- Where a tail boom hangs from a UAV's wing, this part takes one stud's load into the wing's ribs.
- Datum: the stud's axis, on the wing's chord plane.
- Two plywood ribs, each 9 mm thick, stand fore and aft on both sides of the stud. The gap between them is 25 mm, with the stud in its middle. The ribs may be pierced.
- The stud is M6 and upright. Tubular spacers 12 mm across press on the part from above and below when the nut is tightened.
- Room: from 3 mm below to 10 mm above the chord plane.
- Load: 687 N up or down, reversing in flight. The nut is undone at every rigging.
- The place is closed for good once the wing is skinned.
- 240 a year.

Nobody can reach this part again, so I don't want its load to depend on glue alone. Tenons 12 mm wide reach through both ribs, 42.8 mm over their ends, and bear on the wood: 344 N each on 12 x 9 mm, or 3.2 MPa.

It is cut from 6.35 mm 6061-T6 plate on the laser. Metal is needed because the nut squeezes it between two 12 mm spacers at each rigging, which would slowly crush plywood and loosen the joint.

Between the ribs the body is 24.8 x 22 mm, which leaves 0.1 mm a side for glue. With 687 N in the middle of a 34 mm span the bending is 5.8 N m. Beside the 6.6 mm hole 15.4 mm of width remains, so the stress is about 56 MPa, far below yield and low enough for a reversing load. The hole is drilled in a jig and clears the M6 stud, so that the clamped faces hold the boom and not the thread.

The model, in CadQuery:

```python
"""Hard point. Its tenons lie in both boom ribs.
The origin is on the stud's axis at half the plate's thickness, 4 mm above the wing's chord plane; x runs across the ribs."""

import cadquery as cq

BOND = 0.1  # bond line round ribs and frames
RIBS = {"root": (206, 12), "inner boom": (773, 9), "outer boom": (807, 9), "aileron": (1184, 3), "tip": (2058, 4)}
HARD_POINT = (22, 12, 6.35)


def face_of(station, side):
    """Where a rib's outboard (1) or inboard (-1) face lies along the span."""
    return station[0] + side * station[1] / 2


PANELS = {panel: (face_of(RIBS[inboard], 1), face_of(RIBS[outboard], -1))
          for panel, inboard, outboard in (("inner", "root", "inner boom"), ("middle", "outer boom", "aileron"), ("outer", "aileron", "tip"))}
BOOM_BAY = (face_of(RIBS["inner boom"], 1), face_of(RIBS["outer boom"], -1))
BAY_WIDTH = BOOM_BAY[1] - BOOM_BAY[0] - 2 * BOND

result = (
    cq.Workplane("XY")
    .box(BAY_WIDTH, HARD_POINT[0], HARD_POINT[2])
    .union(cq.Workplane("XY").box(PANELS["middle"][0] - PANELS["inner"][1] - 2 * BOND, HARD_POINT[1], HARD_POINT[2]))
    .faces(">Z")
    .workplane(origin=(0, 0, 0))
    .hole(6.6)
)
```
